- The lower nose shell of a drone's fuselage, under the front rotor.
- Datum: x aft from the side rotors' axis, z up from the ground, in mm.
- At x = -482 it joins the keel, a 0.8 thick shell. There the belly lies at z = 102, with rounded corners 45 to each side; the flanks rise to 62 from the centreline at about z = 165.
- The nose ends near x = -728, with its belly at z = 184.
- A 3 thick frame is bonded inside from x = -492 to -489. It carries one end of the battery tray, about 56 N in a 9 g landing.
- A separate deck closes the top, bonded inside the rim.
- An M2 screw on each side, at x = -478 and z = 120, holds the keel to this shell.
- The battery hatch in the keel's belly begins at x = -476, 41 to each side of the centreline. It has to come off.
- Outdoors, in rain. Yearly need: 12.

Battery load enters at the frame and has to leave through the joint with the keel, so that joint sets the shape. The rest is a light, curved shell. Twelve a year don't pay for a mould, so it is sintered in PA12 with a 0.8 mm skin and painted.

A butt joint between two 0.8 mm edges would give the glue almost no area. I run the jaw 7 mm on under the keel as a lap, set 1.0 mm below the outer surface. The keel's skin then lies flush, with 0.2 mm for glue. The lap is about 210 mm long round the section. Under the belly the keel covers only 5.6 mm of its width, because the battery hatch begins there; keep glue off the last 1.3 mm, or it will foul the hatch. That leaves about 1,350 mm², and 56 N spread over it is only 0.04 MPa.

On each side a 7 mm boss in the lap takes a threaded insert. These two screws back up the glue. The rim is cut to the deck's surface, so that the deck can lie flush inside it. A small oval fitting stands on each flank.

CAD program (FreeCAD, mm):

```python
"""Jaw."""

import math
import FreeCAD as App
import Part
from FreeCAD import Vector

WALL = 0.8  # all skins
BOND = 0.2  # glue line, and the play under a cover
LEDGE = 2 * WALL + BOND  # depth of a ledge's back under the skin
SEAM = 0.3  # the gap round a cover
LAP = 7  # width of a ledge
FAR = 400  # past any skin
HULL = [(-728, 184, 330, 16, 24, 194, 100, 316, 70, 328),
        (-700, 164, 332, 24, 35, 192, 104, 316, 70, 329),
        (-590, 130, 336, 35, 48, 178, 114, 316, 74, 331),
        (-480, 102, 339, 45, 62, 164, 118, 314, 76, 333),
        (-400, 80, 336, 53, 87, 134, 119, 305, 72, 329),
        (-300, 56, 329, 60, 108, 108, 119, 290, 66, 324),
        (-190, 35, 320, 62, 114, 93, 119, 271, 62, 314),
        (-80, 17, 303, 62, 115, 80, 119, 247, 60, 297),
        (30, 7, 283, 62, 114, 70, 119, 213, 58, 277),
        (120, 6, 263, 60, 109, 58, 117, 166, 54, 258),
        (190, 6, 241, 58, 98, 42, 106, 152, 46, 236),
        (250, 7, 215, 53, 80, 28, 85, 150, 35, 211),
        (300, 9, 190, 44, 57, 19, 60, 152, 25, 188),
        (338, 11, 171, 29, 34, 19, 35, 153, 21, 170),
        (350, 15, 163, 21, 24, 21, 24, 153, 18, 162)]
HULL_STATIONS = [-728, -712, -690, -660, -620, -575, -530, -485, -440, -395, -350, -305, -260, -210, -160, -110, -60, -10, 35, 80, 120, 158, 192, 224, 254, 281, 304, 322,
                 336, 345, 350]
HULL_BLENDS = (0.35, 0.3, 0.14, 0.3, 0.35)  # the share of each flat that runs out into a corner
RAKE, RAKE_FROM, RAKE_Z = 0.13, 190, 160  # the blunt end leans in toward the belly
JAW_SEAM = -482
MOUTH = [(-514, 311), (-397, 273), (-378, 288), (-354, 280), (-290, 161)]  # x, z along the recess's roof and down its slanted aft edge
MOUTH_FLOOR = [(-290, 166, 90), (-350, 178, 116), (-410, 180, 134), (-482, 172, 146), (-705, 198, 176), (-760, 204, 182)]  # x, z in the middle, z at MOUTH_SIDE
MOUTH_SIDE = 125
JAW_CATCH = (-674, 191)
LAP_SCREW = (-478, 120)  # x, z
INSERT_D = 3


def block(x0, x1, y0, y1, z0, z1):
    return Part.makeBox(x1 - x0, y1 - y0, z1 - z0, Vector(x0, y0, z0))


def rod(d, start, end, on):
    """A cylinder along a plane's normal."""
    return Part.makeCylinder(d / 2, end - start, Vector(0, 0, start)).transformed(on.toMatrix())


def curve(points):
    """The smooth curve that a row of control points shapes."""
    spans = len(points) - 3
    spline = Part.BSplineCurve()
    spline.buildFromPolesMultsKnots(points, [4] + [1] * (spans - 1) + [4], [float(k) for k in range(spans + 1)], False, 3)
    return spline.toShape()


def moved_in(points, depth, normal):
    """Control points of a section, moved to the left by depth (one for all, or one each)."""
    out = []
    for k, p in enumerate(points):
        a, b = ((points[i + 1] - points[i]).normalize() for i in (max(k - 1, 0), min(k, len(points) - 2)))
        along = (a + b).normalize()
        out.append(p + normal.cross(along) * ((depth[k] if isinstance(depth, list) else depth) / max(a.dot(along), 0.88)))
    return out


def between(rows, x):
    """The row at x, on curves through the given rows that never overshoot them."""
    k = max(0, min(len(rows) - 2, sum(r[0] <= x for r in rows) - 1))
    step = rows[k + 1][0] - rows[k][0]
    t = (x - rows[k][0]) / step

    def slope(i, j):
        p, q = ((rows[n + 1][j] - rows[n][j]) / (rows[n + 1][0] - rows[n][0]) for n in (max(i - 1, 0), min(i, len(rows) - 2)))
        return step * 2 * p * q / (p + q) if p * q > 0 else 0

    return [(1 - t) ** 2 * ((1 + 2 * t) * rows[k][j] + t * slope(k, j)) + t * t * ((3 - 2 * t) * rows[k + 1][j] + (t - 1) * slope(k + 1, j)) for j in range(1, len(rows[0]))]


def hull_points(x):
    belly, top, belly_y, chine_y, chine_z, shoulder_y, shoulder_z, top_y, top_z = between(HULL, x)
    corners = [Vector(x, *p) for p in ((0, belly), (belly_y, belly), (chine_y, chine_z), (shoulder_y, shoulder_z), (top_y, top_z), (0, top))]
    points = [Vector(x, -4, belly)]
    for a, b, share in zip(corners, corners[1:], HULL_BLENDS):
        points += [a + (b - a) * share, b + (a - b) * share, b]
    return [*points[:-2], Vector(x, points[-2].y, top), Vector(x, -4, top)]


def raked(p):
    return p + Vector(RAKE * max(0, (p.x - RAKE_FROM) / (HULL[-1][0] - RAKE_FROM)) ** 2 * (p.z - RAKE_Z), 0, 0)


def hull_section(x, depth):
    """The right half of the section at x, from belly to top, depth under the skin."""
    points, way = hull_points(x), Vector(1, 0, 0)
    inward = [(q - p).normalize() for p, q in zip(points, moved_in(points, 1, way))]
    slopes = [(raked(a) - raked(b)).dot(n) / (raked(a) - raked(b)).x for a, b, n in zip(hull_points(x + 1), hull_points(x - 1), inward)]
    return curve([raked(p) for p in moved_in(points, [depth * math.hypot(1, s) for s in slopes], way)])


def hull(depth=0):
    """The right half of the fuselage as a solid, depth under the skin."""
    edges = [hull_section(x, depth) for x in (HULL_STATIONS[0] + depth, *HULL_STATIONS[1:-1], HULL_STATIONS[-1] - 1.35 * depth)]
    wires = [Part.Wire([e, Part.makeLine(e.Vertexes[-1].Point, e.Vertexes[0].Point)]) for e in edges]
    return Part.makeLoft(wires, True, False, False, 8)


def on_side(x, z):
    """The plane that touches the right skin where a line from outside meets it; its z points out."""
    body = hull()
    line = Part.makeLine(Vector(x, 0, z), Vector(x, FAR, z))
    point = max(line.common(body).Vertexes, key=lambda v: v.Y).Point
    face = max(body.Faces, key=lambda f: f.Area)
    normal = face.normalAt(*face.Surface.parameter(point))
    if normal.y < 0:
        normal = normal * -1
    x_dir = (Vector(1, 0, 0) - normal * normal.x).normalize()
    return App.Placement(point, App.Rotation(x_dir, normal.cross(x_dir), normal, "ZXY"))


def right_side(x0, x1, z0=-FAR, z1=FAR, start=0.05):
    return block(x0, x1, start, FAR, z0, z1)


def whole(half):
    """Both sides of a piece that crosses the centreline."""
    return half.fuse(half.mirror(Vector(0, 0, 0), Vector(0, 1, 0))).removeSplitter()


def mouth():
    """The open recess above the jaw; its floor is the deck's upper surface."""
    wires = []
    for y, k in ((MOUTH_SIDE, 2), (0, 1), (-MOUTH_SIDE, 2)):
        points = [(MOUTH_FLOOR[-1][0], FAR), (MOUTH[0][0] - 20, FAR), (MOUTH[0][0] - 20, MOUTH[0][1] + 7.5), *MOUTH[1:-1],
                  (MOUTH[-1][0], max(MOUTH[-1][1], MOUTH_FLOOR[0][k] + 4)), *[(row[0], row[k]) for row in MOUTH_FLOOR]]
        wires.append(Part.makePolygon([Vector(x, y, z) for x, z in points + points[:1]]))
    return Part.makeLoft(wires, True, False, False, 8)


def skin(region, cover):
    """The skin within region. The cover gives its opening at any growth, and gets a ledge to lie on."""
    solid = hull().common(region).cut(hull(LEDGE))
    solid = solid.cut(hull(WALL).cut(cover(4)))
    return solid.cut(cover(SEAM).cut(hull(WALL + BOND))).cut(cover(-LAP))


def screw_boss(on):
    return rod(7, -9, -1.5, on)


def screw_pilot(on):
    return rod(INSERT_D, -10, 1, on)


def slot(length, width, z):
    r = width / 2
    c = length / 2 - r
    return Part.Wire([Part.LineSegment(Vector(-c, -r, z), Vector(c, -r, z)).toShape(),
                      Part.Arc(Vector(c, -r, z), Vector(c + r, 0, z), Vector(c, r, z)).toShape(),
                      Part.LineSegment(Vector(c, r, z), Vector(-c, r, z)).toShape(),
                      Part.Arc(Vector(-c, r, z), Vector(-c - r, 0, z), Vector(-c, -r, z)).toShape()])


def catch(on, length, width):
    """A low oval fitting on the skin."""
    height = 1.4
    inset = 2 * height * math.tan(math.radians(15))
    fitting = Part.makeLoft([slot(length, width, -WALL / 2), slot(length - inset, width - inset, height - WALL / 2)], True, True)
    fitting = fitting.cut(Part.Face(slot(length - 3, width - 3, WALL / 2)).extrude(Vector(0, 0, 1)))
    return fitting.transformed(on.toMatrix())


jaw = skin(right_side(HULL[0][0] - 5, JAW_SEAM + LAP + 2, z1=230, start=0), lambda grow: right_side(JAW_SEAM - grow, 0, start=-10))
jaw = jaw.cut(mouth())
jaw = jaw.cut(right_side(JAW_SEAM - 4.5, 0, 164, FAR, -10).common(hull(WALL + 0.1)))
jaw = jaw.cut(right_side(JAW_SEAM - SEAM - 0.1, 0, 164, FAR, -10))
lap_screw = on_side(*LAP_SCREW)
jaw = jaw.fuse(screw_boss(lap_screw)).fuse(catch(on_side(*JAW_CATCH), 9, 4.5))
jaw = jaw.cut(screw_pilot(lap_screw))

result = whole(jaw)
Part.show(result)
```
